We need 6,000 a year of a holder that keeps a mask on the front of a lens shade, one at each side. The mask is a flat plate 113.5 mm square and 0.5 mm thick, weighing up to 50 g. The user drops it in from above by hand, and it stands on a separate step.

Measure from the line of three M1.6 screws, 40 mm apart, that fix the holder to the flat front frame. The mask's edge lies 3.55 mm inboard of that line, the edge of the light opening 11.3 mm inboard, and the frame's outer edge 2.2 mm outboard. The opening must stay clear. The frame is 125 mm high. The mask must not rattle or fall out when the camera is turned over, and each holder carries half its weight.

The holder has to guide and press at once, so it is one strip of 0.38 mm stainless spring steel 301, laser cut, bent and painted. Two 30° bends lift a lip 0.9 mm off the frame, enough for the 0.5 mm mask. The ramp between them centres the mask sideways. The lip ends 10.5 mm inboard, short of the opening.

A sprung finger 3 mm wide runs from the lip towards each end, with a flared tip to let the mask in. Each finger is formed 3° further than it sits. With the mask in, it is bent about 1.55 mm at 0.86 N/mm, which gives 1.3 N. Two fingers, with friction of 0.15 on both faces of the mask, hold about 0.8 N against the 0.25 N of half a mask.

The bend radius of 1.6 mm is over four thicknesses, so the hard strip does not crack.

CAD program (FreeCAD, mm):

```python
"""Mask holder, drawn as fitted, with its fingers resting on the bare frame. Each is formed 3° further down, 5.5° in all."""

import math

import FreeCAD as App
import Part
from FreeCAD import Vector

HOLDER_PITCH = 40
HOLDER_L, HOLDER_T, HOLDER_R, HOLDER_EDGE, HOLDER_CLEAR, HOLDER_CORNER = 90, 0.38, 1.6, 2, 2, 1
HOLDER_LEGS, HOLDER_BENDS = (4, 0.8, 6), (30, -30)  # the channel's lip stands 0.9 off the frame
FINGER_W, FINGER_SLIT, FINGER_ROOT, FINGER_LEGS, FINGER_BENDS = 3, 0.8, 20, (1, 20.1, 3), (-2.5, 27.5)


def span(x0, x1, y0, y1):
    """A tall block between two x and two y."""
    return Part.makeBox(x1 - x0, y1 - y0, 2 * HOLDER_L, Vector(x0, y0, -HOLDER_L))


def bent_strip(to_plane, start, legs, bends):
    """The section of the holder's strip from a point on its middle line, and the point where it ends."""
    x, y = start
    heading = 0
    middle = [(x, y, heading)]
    x += legs[0]
    middle.append((x, y, heading))
    for angle, leg in zip(bends, legs[1:]):
        half = math.radians(angle) / 2
        chord = 2 * (HOLDER_R + HOLDER_T / 2) * math.sin(abs(half) / 2)
        for _ in range(2):  # the middle of the bend, then its end
            x += chord * math.cos(heading + half / 2)
            y += chord * math.sin(heading + half / 2)
            heading += half
            middle.append((x, y, heading))
        x += leg * math.cos(heading)
        y += leg * math.sin(heading)
        middle.append((x, y, heading))

    t = HOLDER_T / 2
    upper = [to_plane(px - t * math.sin(h), py + t * math.cos(h)) for px, py, h in middle]
    lower = [to_plane(px + t * math.sin(h), py - t * math.cos(h)) for px, py, h in middle]
    strip = []
    last = upper[0]
    for side in (lower, upper[::-1]):
        strip += [Part.LineSegment(last, side[0]), Part.LineSegment(side[0], side[1])]
        for i in range(2, len(side), 3):
            strip.append(Part.Arc(side[i - 1], side[i], side[i + 1]))
            strip.append(Part.LineSegment(side[i + 1], side[i + 2]))
        last = side[-1]
    return Part.Face(Part.Wire([curve.toShape() for curve in strip])), (x, y)


def holder_outline(edge):
    """The holder without its fingers, as far as the lip's edge."""
    frame = span(-HOLDER_EDGE, edge - FINGER_W - FINGER_SLIT, -HOLDER_L / 2, HOLDER_L / 2)
    corners = [e for e in frame.Edges if e.BoundBox.ZLength > HOLDER_L]
    return frame.makeFillet(HOLDER_CORNER, corners).fuse(span(0, edge, -FINGER_ROOT, FINGER_ROOT))


channel, (lip_x, lip_z) = bent_strip(
    lambda x, z: Vector(x, -HOLDER_L / 2, z), (-HOLDER_EDGE, HOLDER_T / 2), HOLDER_LEGS, HOLDER_BENDS
)

finger_section, _ = bent_strip(
    lambda y, z: Vector(lip_x - FINGER_W, y, z), (FINGER_ROOT, lip_z), FINGER_LEGS, FINGER_BENDS
)
finger = finger_section.extrude(Vector(FINGER_W, 0, 0))
tip = max(finger.Faces, key=lambda f: f.CenterOfMass.y)
finger = finger.makeFillet(HOLDER_CORNER, [e for e in tip.Edges if e.BoundBox.XLength < FINGER_W / 2])

holes = [
    Part.makeCylinder(HOLDER_CLEAR / 2, 4 * HOLDER_T, Vector(0, y, -2 * HOLDER_T))
    for y in (-HOLDER_PITCH, 0, HOLDER_PITCH)
]

result = (
    channel.extrude(Vector(0, HOLDER_L, 0))
    .common(holder_outline(lip_x))
    .multiFuse([finger, finger.mirror(Vector(0, 0, 0), Vector(0, 1, 0))])
    .cut(holes)
    .removeSplitter()
)
Part.show(result)
```
